At the top of a humanoid robot's trunk a level deck ties both shoulders to the spine, carries the neck, and takes the hoist. Please design it.

Datum: the neck's axis at the deck's top face; x sideways, y backward, z up.
- The neck drive hangs below: nose 48 across and 7 long, four M3 threads on 57, at 45°.
- The shoulder plates' inner faces are at x ±118, with M4 screws at y ±13, z -3.5.
- The spine's front face is at y 51: M4 screws at x ±66 and 4 mm dowels, 5 proud, at x ±24, all at z -3.5.
- M8 lifting eyes come down at (±86, 0), each through a sleeve 20 across whose foot is at z 4.
- A camera above and a speaker below share M3 screws at (±34, -52).

The robot weighs 69 kg, and one eye may take it all when the sling swings. Indoors, 1,000 a year.

Hoisting is the worst load. One eye with the full 677 N stands 32 mm inside the shoulder plate. Taken as a cantilever from there, that is 21.7 N m on an arm 44 wide and 7 thick: 21,700 / (44 x 7² / 6) = 60 MPa. I mill the deck from 7075-T6, which leaves room for jerks and gives strong threads.

The 7 mm thickness matches the neck drive's nose. It is less than one diameter of thread for an M8 eye, so each eye gets a boss 20 across and 4 high, and 11 mm of thread. The sleeves stand on these bosses.

Arms reach out to the shoulder plates, the back edge meets the spine, and a tongue in front carries camera and speaker. The edges are tapped M4, 10 deep. One dowel hole is round and the other a slot, so only one of them fixes the deck sideways. There are also two 16 mm cable ways.

The model, in CadQuery:

```python
"""Neck deck. Its top face, z 0 in the brief, lies at z 449 here; x and y are the brief's."""

import cadquery as cq

PITCH = {2: 0.4, 3: 0.5, 4: 0.7, 5: 0.8, 6: 1.0, 8: 1.25}
CLEAR = {2: 2.4, 3: 3.4, 4: 4.5, 5: 5.5, 6: 6.6, 8: 9.0}
COUNTERBORE = {3: 6.1, 4: 7.6, 5: 9.2, 6: 11}
LEAD = 0.4  # lead-in chamfer of seats, pilots and shaft ends
GAP = 1  # between links that turn on each other
PIN_PLAY = 0.03  # a clocking pin is so much under its hole
PIN_TRAVEL = 1  # a pin's slot is so much longer than wide


def both(*spots):
    """The spots and their mirror images across the second axis."""
    return [(side * u, *rest) for u, *rest in spots for side in (1, -1)]


def drill(plane, spots, d, depth):
    """Holes down from a face."""
    return cq.Workplane(plane).pushPoints(spots).circle(d / 2).extrude(-depth)


def tap(plane, spots, thread, depth):
    """Blind threads, with the tap drill's run-on."""
    return drill(plane, spots, thread, depth).union(
        drill(plane, spots, thread - PITCH[thread], depth + 3 * PITCH[thread])
    )


def ream(plane, spots, d, depth):
    """Blind pin holes, with the drill's run-on."""
    return drill(plane, spots, d, depth).union(drill(plane, spots, round(d - 0.2, 1), depth + 1))


MEDIUM_SEAT = 8  # thickness of the carrying link's ring
SMALL_SEAT = 7
SMALL_NOSE = 48  # pilot that the carrying link takes
SMALL_THREAD, SMALL_BOLT_CIRCLE = 3, 57

SPINE_Y = 51
EYE_X = 86
EYE_BOSS = 4
FRAME_DOWEL, FRAME_DOWEL_LENGTH = 4, 12
DOWEL_PROUD = FRAME_DOWEL_LENGTH - 7
SHOULDER_FACE = 127
DECK_HALF = SHOULDER_FACE - GAP - MEDIUM_SEAT
NECK_Z = 450
NECK_DECK_Z = NECK_Z - GAP - SMALL_SEAT / 2
DECK_END_SCREWS, DECK_BACK_SCREWS = (-13, 13), both((66, 0))
DECK_DOWELS = both((24, 0))
CAMERA_SCREWS = both((34, -52))

top = NECK_Z - GAP

# half of the outline: x, y, corner radius
corners = [
    (46, -62, 8),
    (54, -22, 12),
    (DECK_HALF, -22, 2),
    (DECK_HALF, 22, 2),
    (84, 28, 12),
    (76, SPINE_Y, 3),
]
outline = [(x, y) for x, y, _ in corners] + [(-x, y) for x, y, _ in reversed(corners)]
deck = cq.Workplane("XY", origin=(0, 0, top - SMALL_SEAT)).polyline(outline).close().extrude(SMALL_SEAT)
for x, y, radius in corners:
    for side in (1, -1):
        corner = cq.selectors.NearestToPointSelector((side * x, y, NECK_DECK_Z))
        deck = deck.edges("|Z").edges(corner).fillet(radius)

# seat of the neck drive, camera screws and cable ways
deck = (
    deck.faces(">Z")
    .workplane(origin=(0, 0, top))
    .hole(SMALL_NOSE)
    .polarArray(SMALL_BOLT_CIRCLE / 2, 45, 360, 4)
    .cboreHole(CLEAR[SMALL_THREAD], COUNTERBORE[SMALL_THREAD], SMALL_THREAD + 0.3)
    .pushPoints(CAMERA_SCREWS)
    .hole(CLEAR[3])
    .pushPoints(both((50, 28)))
    .hole(16)  # cable ways
)
deck = deck.faces("<Z").edges(cq.selectors.RadiusNthSelector(-1)).chamfer(LEAD)

# eyes
eyes = both((EYE_X, 0))
deck = deck.union(cq.Workplane("XY", origin=(0, 0, top)).pushPoints(eyes).circle(10).extrude(EYE_BOSS))
deck = deck.cut(drill(cq.Plane((0, 0, top + EYE_BOSS)), eyes, 8, SMALL_SEAT + EYE_BOSS))

# end screws
for side in (1, -1):
    end = cq.Plane((side * DECK_HALF, 0, NECK_DECK_Z), (0, 1, 0), (side, 0, 0))
    deck = deck.cut(tap(end, [(y, 0) for y in DECK_END_SCREWS], 4, 10))

# the edge on the spine's front: a round hole for its first dowel, a slot for the second, and screws
edge = cq.Plane((0, SPINE_Y, NECK_DECK_Z), (1, 0, 0), (0, 1, 0))
first, second = DECK_DOWELS
pin_d = FRAME_DOWEL + PIN_PLAY
pin_slot = (
    cq.Workplane(edge)
    .pushPoints([second])
    .slot2D(pin_d + PIN_TRAVEL, pin_d)
    .extrude(-(DOWEL_PROUD + 1))
)
deck = (
    deck.cut(ream(edge, [first], pin_d, DOWEL_PROUD + 1))
    .cut(pin_slot)
    .cut(tap(edge, DECK_BACK_SCREWS, 4, 10))
)

result = deck
```
